A small gear motor has to hang under a steel rail on a turning table and drive a belt that runs straight up. Datum: the motor's axis, at its mounting face; x is horizontal along the rail, y up, z outward to the belt.

The rail's underside is at y = 33. The rail is 25.4 wide, from z = -17.2 to 8.2, and its edges are rounded to 3, so the underside is flat from z = -14.2 to 5.2. A cross tube fills the space beyond x = 29 from y = 7.6 upward. The motor, 42 in diameter and 0.64 kg, sits behind the face. It has a 25 mm pilot 2.5 high and four M4 threads on a 32 mm circle. The belt runs at z = 16.7 and pulls upward with up to 200 N. A guard 62 mm square covers the pulley, from z = 4.8 outward, with M4 screws at (±23.5, -23.5). Thirty a year.

The rail is steel and the pull is straight up into it, so a flat S235 plate welded by its top edge does the job with no bend. I cut it by laser from 4.76 mm sheet.

The belt's offset bends it: 200 N x 16.7 mm = 3.3 N m. Beside the pilot hole and upper screw holes about 24 mm of width is left, so the stress is 3,300/(24 x 4.76²/6) = 36 MPa.

The foot is 60 mm wide, to give the guard's two M4 threads some edge. A 60 mm plate carried straight up would run 1 mm into the cross tube, so the sides taper to 50 mm at the top. That also leaves 4 mm beside the weld.

The motor's screws are countersunk from the belt side, so that no heads stand up toward the pulley. The pilot hole is 25.2.

CAD program (build123d, mm):

```python
"""Prefeed motor plate."""

import math
from build123d import *

T5 = 4.76
CLEAR = {3: 3.4, 4: 4.5, 5: 5.5, 6: 6.6, 8: 9, 10: 11, 12: 13.5}
DECK_T = 12
DECK_Z = 245
PREFEED_MOTOR_Z = 200
CUP_HALF = 31
CUP_SCREWS = [(-23.5, -23.5), (23.5, -23.5)]
GEAR_MOTOR_HOLES = [(0, 16), (0, -16), (16, 0), (-16, 0)]  # 42 mm planetary gear motor
UP = (0, 0, 1)
HIGH = (Align.CENTER, Align.CENTER, Align.MAX)
ADD, CUT = Mode.ADD, Mode.SUBTRACT


def polar(r, angle, centre=(0, 0)):
    return (centre[0] + r * math.cos(math.radians(angle)), centre[1] + r * math.sin(math.radians(angle)))


def level(spots, z):
    return [(u, v, z) for u, v in spots]


def facing(point, way):
    return Plane(point, z_dir=way).location


def drill(way, spots, d, depth):
    """Holes into the face that looks along way."""
    with Locations(*[facing(p, way) for p in spots]):
        Cylinder(d / 2, depth, align=HIGH, mode=CUT)


def sink(way, spots, m, depth):
    """Clearance holes with the countersink of ISO 10642."""
    drill(way, spots, CLEAR[m], depth)
    with Locations(*[facing(p, way) for p in spots]):
        Cone(0.2, 1.12 * m + 0.03, 1.12 * m - 0.17, align=HIGH, mode=CUT)


def plate(corners, t, r=0, z=0, mode=ADD):
    with BuildSketch(Plane.XY.offset(z)) as outline:
        Polygon(*corners, align=None)
        if r:
            fillet(outline.vertices(), r)
    extrude(outline.sketch, t, dir=UP, mode=mode)


def through(spots, d, t):
    drill(UP, level(spots, t), d, t)


def turned_by(spots, angle, centre=(0, 0)):
    return [polar(math.hypot(u, v), angle + math.degrees(math.atan2(v, u)), centre) for u, v in spots]


top, foot = DECK_Z - DECK_T - PREFEED_MOTOR_Z, CUP_HALF - 1
with BuildPart() as bracket:
    plate([(-foot, -foot), (foot, -foot), (25, top), (-25, top)], T5, 1)
    through(CUP_SCREWS, 4, T5)
    through([(0, 0)], 25.2, T5)
    through(turned_by(GEAR_MOTOR_HOLES, 45), CLEAR[4], T5)
    sink(UP, level(turned_by(GEAR_MOTOR_HOLES, 45), T5), 4, T5)

result = bracket.part
```
